A drone's satellite receiver contains a compass, and the power converter below disturbs it. This part raises the receiver. Measure from the deck's top face, at the middle of the receiver's place.

The receiver is 44 wide, 30 long and 13 high, weighs 32 g and sits on 1.5 mm foam pads. Its underside must be at least 45 mm above the converter, whose top lies 27.9 mm below the datum. The lid leaves 40 mm above the deck. The deck is 1.9 mm thick and has two 3.1 mm holes, 17 mm to each side of the middle; nothing may show below it. No magnetic metal, please. The load is about 1 N in a hard landing, in dry, warm air. We build 150 a year.

The distance to the converter sets the height. A stand of 20 mm plus the 1.5 mm pad puts the receiver's underside 27.9 + 21.5 = 49.4 mm above it. The receiver's top then lies 34.5 mm over the deck, 5.5 mm under the lid.

Printed PA12 is non-magnetic and needs no tool. The stand is an open frame, 44 x 30 mm like the receiver, with 1.6 mm walls, ample for 1 N. Inner corners of 3 mm radius stiffen it against leaning.

The underside is reduced to two feet, each 8 mm wide, which give the adhesive its area. A 2.7 mm peg under each foot finds its hole with 0.4 mm of play for the glue. The pegs are 1.7 mm long and end 0.2 mm inside the deck.

CAD program (CadQuery, mm):

```python
"""Receiver stand, in the drone's coordinates: the brief's datum lies at x 0, y 49, z 432.9, and z points up."""

import cadquery as cq

PEG_D = 3
DECK_Z = 431
DECK_T = 1.9
DECK_TOP = DECK_Z + DECK_T
RECEIVER = (44, 30, 13)
RECEIVER_Y = 49
STAND = (20, 1.6, 8)  # height, wall and foot of the stand; with the 1.5 pad it keeps the receiver's underside 49.4 above the converter
STAND_PEGS = [(s * 17, RECEIVER_Y) for s in (1, -1)]

# Pegged and bonded to the deck
height, wall, foot = STAND
width, depth = RECEIVER[:2]
upright = (True, True, False)

window = (
    cq.Workplane("XY", origin=(0, RECEIVER_Y, DECK_TOP + wall))
    .box(width - 2 * wall, depth, height - 2 * wall, centered=upright)
    .edges("|Y")
    .fillet(3)
)
gap = cq.Workplane("XY", origin=(0, RECEIVER_Y, DECK_TOP)).box(width - 2 * foot, depth, wall, centered=upright)
pegs = (
    cq.Workplane("XY", origin=(0, 0, DECK_TOP))
    .pushPoints(STAND_PEGS)
    .circle((PEG_D - 0.3) / 2)
    .extrude(0.2 - DECK_T)
)

stand = (
    cq.Workplane("XY", origin=(0, RECEIVER_Y, DECK_TOP))
    .box(width, depth, height, centered=upright)
    .cut(window)
    .cut(gap)
    .union(pegs)
)

result = stand
```
